- The status lamp at the tail of a spraying drone needs a window that spreads the light of white LEDs and keeps spray off their board.
- It stands on a flat plastic face, the datum. Around the lamp's centre that face offers 99 mm in width and 31 mm in height.
- The board is 86 x 20 mm, centred. Its front lies 4.6 mm above the face, and two screw heads, 76 mm apart, reach 7.0 mm.
- Weather: sun, rain, a daily rinse, knocks from handling.
- No access is needed once it is fitted.
- 1,000 a year.

Knocks and daylight call for a tough, light-spreading window, so I mould it in opal polycarbonate, in a UV-stabilised grade, since the plain one yellows and turns brittle in the sun. It needs no opening later, so it is bonded to the face and has no screw ears.

The lens is a shallow box, 96 x 29 mm and 10 mm high, which leaves 1 mm or more of the face showing all round. Walls and front are 2 mm thick. The wall's edge is the bonding land.

Inside, 8 mm of height clears the screw heads by 1 mm. The hollow is 92 x 25 mm at its mouth, so the board has more than 2 mm on every side.

The sides have 3° of draft. The front edge is rounded by 2 mm and the corners by 4 mm, so that nothing catches a cloth or a strap. The gate sits at one end.

CAD program (build123d, mm):

```python
"""Tail lens."""

from build123d import *

DRAFT = 1
CUT = Mode.SUBTRACT


def oblong(x0, x1, y0, y1):
    return [(x0, y0), (x1, y0), (x1, y1), (x0, y1)]


def centred(w, d, x=0, y=0):
    return oblong(x - w / 2, x + w / 2, y - d / 2, y + d / 2)


def drafted(outline, z0, z1, draft=DRAFT, r=0, inset=0):
    """A prism over the outline at z0, which narrows toward z1."""
    with BuildPart() as p:
        with BuildSketch() as s:
            Polygon(*outline, align=None)
            if inset:
                offset(amount=-inset, kind=Kind.INTERSECTION)
            if r:
                fillet(s.vertices(), r)
        extrude(amount=abs(z1 - z0), dir=(0, 0, 1), taper=draft)
        if z1 < z0:
            mirror(about=Plane.XY, mode=Mode.REPLACE)
    return Pos(0, 0, z0) * p.part


TAIL_LENS = (96, 29, 10)

w, d, h = TAIL_LENS
with BuildPart() as p:
    add(drafted(centred(w, d), 0, h, 3, r=4))
    fillet(p.edges().group_by(Axis.Z)[-1], 2)
    add(drafted(centred(w, d), 0, h - 2, 3, r=2, inset=2), mode=CUT)

result = p.part
```
